A racing drone's flight camera hangs between two standoffs, and this part holds its left side. The datum is the foot of the left standoff, which is 5 mm in diameter and 20 mm high between two decks; x points forward and y left. The camera's side face lies at y = −6.5, and its tilt axis crosses that face at x = −7.5, z = 10. An M2 × 6 screw with a 0.3 mm washer enters a thread 4.5 mm deep there.

The pilot sets the tilt by hand, and friction under the screw must keep it. The camera weighs 5.5 g. The part should go on and off the standoff without tools while the upper deck is away. Build rate: 200 a year.

With so light a camera, grip and easy fitting decide the shape. A small clip with a sleeve and an offset cheek is simple to print, here solid in PETG and upside down, so that the end where sleeve and cheek are level lies on the bed.

The sleeve is 7.6 mm across at the bottom and 7.2 mm at the top. Its bore is reamed to 4.97 mm, just under the standoff. PETG stretches little, so a 1 mm slit toward the tail lets the sleeve open; it should slide with some 15 N, still to be tested. The sleeve starts 2 mm above the deck.

The cheek is 2 mm thick and lies flat on the camera's side. It tapers from the full 20 mm height to a rounded nose of 4 mm radius round the tilt axis. A 2.2 mm hole passes the screw, which then has 3.7 mm in the camera's 4.5 mm thread and can't bottom before it clamps. A web joins cheek and sleeve over the sleeve's whole height.

The model, in CadQuery:

```python
"""Left bracket. Slides down the left front standoff, whose foot is the origin."""

import cadquery as cq

CLAMP_T = 2
ARM_T = 4
MAIN_T = 3
STANDOFF_D = 5
STANDOFF_L = 20
PAD_T = 3
Z_CLAMP = PAD_T
Z_ARM = Z_CLAMP + CLAMP_T
Z_MAIN = Z_ARM + ARM_T
Z_DECK = Z_MAIN + MAIN_T
FRONT_POST = (39, 16)
CAMERA_AT = (31.5, 0, Z_DECK + STANDOFF_L / 2)
CAMERA_W = 19
SLEEVE_BORE, SLIT_W = STANDOFF_D - 0.03, 1  # TPU stretches over a standoff; PETG is reamed and slit, and slides on with some 15 N
BRACKET_D, BRACKET_LIFT, CHEEK_T, CHEEK_R = (7.6, 7.2), 2, 2, 4


def section(points):
    """A half section (radius, height) for a revolve about z."""
    return cq.Workplane("XZ").polyline(points).close()


pivot, middle = CAMERA_AT[0] - FRONT_POST[0], STANDOFF_L / 2
inside = CAMERA_W / 2 - FRONT_POST[1]
lower, upper = (d / 2 for d in BRACKET_D)

sleeve = section(
    [(0, BRACKET_LIFT), (lower, BRACKET_LIFT), (lower, middle - 0.5), (upper - 0.2, middle), (upper, middle + 0.4), (upper, STANDOFF_L), (0, STANDOFF_L)]
).revolve(360, (0, 0), (0, 1))

cheek = (
    cq.Workplane("XZ", origin=(0, inside, 0))
    .polyline([(-1.5, 0), (-1.5, STANDOFF_L), (-5.5, STANDOFF_L), (pivot - CHEEK_R - 0.6, middle), (-5.5, 0)])
    .close()
    .extrude(-CHEEK_T)
    .edges("<X")
    .fillet(CHEEK_R)
    .cut(cq.Workplane("XZ", origin=(pivot, inside, middle)).circle(1.1).extrude(-CHEEK_T))
)

web = (
    cq.Workplane("XY", origin=(0, 0, BRACKET_LIFT))
    .polyline([(-4, inside + CHEEK_T), (-1.5, inside + CHEEK_T), (0, -2), (-2.5, -1)])
    .close()
    .extrude(STANDOFF_L - BRACKET_LIFT)
)

bore = cq.Workplane("XY").circle(SLEEVE_BORE / 2).extrude(STANDOFF_L)
slit = (
    cq.Workplane("XY")
    .box(lower + 1, SLIT_W, STANDOFF_L, centered=(False, True, False))
    .translate((-(lower + 1), 0, 0))
)  # slit, toward the tail

bracket = sleeve.union(cheek).union(web).cut(bore).cut(slit)

result = bracket
```
